- Locks a draw-out rail at both ends of its travel, until a thumb frees it.
- Datum: its pivot, a 12 mm shoulder 6.6 mm long.
- The rail's lower edge runs 11 mm above. Its notch is 8.2 mm wide and 4 mm deep, centred 22 mm forward and 12.8 mm up. The notch's flanks lean back 30° from upright.
- A return spring, 24 mm between post centres, hooks on a fixed post 15 mm forward and 33 mm down.
- A fixed 4 mm pin, 13.9 mm forward and 13.3 mm down, ends the releasing swing.
- The thumb comes from the front. With the rail out, the rail covers the space above, so pressing down isn't possible there.
- Nothing may reach more than 43 mm forward.
- A fitter may pull the locked rail with 250 N, which must not free it.
- Indoor switchboard, −20 to 60 °C. We need 3,000 a year.

A pull on the rail must never lift the tooth out. Its flanks therefore stand square to the line from tooth to pivot, so the rail's push passes within about 2 mm of the pivot, and friction holds the tooth (to be tested).

The latch is laser-cut from 6 mm S355, then blackened. The tooth is 7 mm wide, which leaves 0.6 mm on each side in the notch. At 250 N it shears with 250 / (7 × 6) = 6 MPa.

The lower edge meets the stop pin after 16°. By then the tooth's highest corner is 1.3 mm below the rail.

The thumb's paddle is 11.5 mm wide and lies at the front end. It reaches from 8 mm above the pivot to 23 mm below. So pressing it down frees the rail, and so does pushing its lower part back, which still works when the rail covers it.

The spring's post is pressed into a short arm 16 mm below the pivot, where its pull keeps the tooth up.

The part in CadQuery (millimetres):

```python
"""Rail latch."""

import cadquery as cq
from math import acos, atan2, cos, degrees, dist, radians, sin, tan


def polar(centre, radius, angle):
    return (centre[0] + radius * cos(radians(angle)), centre[1] + radius * sin(radians(angle)))


def heading(a, b):
    return degrees(atan2(b[1] - a[1], b[0] - a[0]))


GUIDE_D = 12
SLIDE_T = 6
RAIL_LATCH = (43, 181)
RAIL_LATCH_EYE = (45, 165)
RAIL_LATCH_LOW = 174
TOOTH_REACH, TOOTH_LEAN, TOOTH_HALF, TOOTH_TOP = 25.5, 30, 3.5, 196
POST_D = 4


def side(x):
    """(y, z) of the product, extrudes to the right; the latch's origin lies at its pivot."""
    return cq.Workplane("YZ", origin=(x, -RAIL_LATCH[0], -RAIL_LATCH[1]))


def span(u0, u1, v0, v1):
    return side(-SLIDE_T / 2).moveTo((u0 + u1) / 2, (v0 + v1) / 2).rect(u1 - u0, v1 - v0).extrude(SLIDE_T)


def arm(a, ra, b, rb):
    """Two round ends and their tangents."""
    way, spread = heading(a, b), degrees(acos((ra - rb) / dist(a, b)))
    a0, b0, b1, a1 = polar(a, ra, way - spread), polar(b, rb, way - spread), polar(b, rb, way + spread), polar(a, ra, way + spread)
    return (
        side(-SLIDE_T / 2)
        .moveTo(*a0)
        .lineTo(*b0)
        .threePointArc(polar(b, rb, way), b1)
        .lineTo(*a1)
        .threePointArc(polar(a, -ra, way), a0)
        .close()
        .extrude(SLIDE_T)
    )


def latch_tooth(half, low):
    """Flanks square to the line to the pivot, so that a pull on the rail can't lift the latch."""
    y, z = polar(RAIL_LATCH, TOOTH_REACH, 180 - TOOTH_LEAN)
    return [(y + s * half + (level - z) * tan(radians(TOOTH_LEAN)), level) for s, level in ((1, low), (1, TOOTH_TOP), (-1, TOOTH_TOP), (-1, low))]


def make_rail_latch():
    """A thumb on its paddle frees the rail."""
    paddle, back = (2, 13.5, 158, 189), 184
    tooth = side(-SLIDE_T / 2).polyline(latch_tooth(TOOTH_HALF, back - 1)).close().extrude(SLIDE_T)
    pivot = side(-SLIDE_T / 2).moveTo(*RAIL_LATCH).circle((GUIDE_D + 0.2) / 2).extrude(SLIDE_T)
    eye = side(-SLIDE_T / 2).moveTo(*RAIL_LATCH_EYE).circle(POST_D / 2).extrude(SLIDE_T)
    return (
        span(*paddle)
        .edges("|X")
        .fillet(3)
        .union(span(paddle[0], RAIL_LATCH[0], RAIL_LATCH_LOW, back))
        .union(tooth)
        .union(arm(RAIL_LATCH, 10.5, RAIL_LATCH_EYE, 5))
        .cut(pivot)
        .cut(eye)
    )


result = make_rail_latch()
```
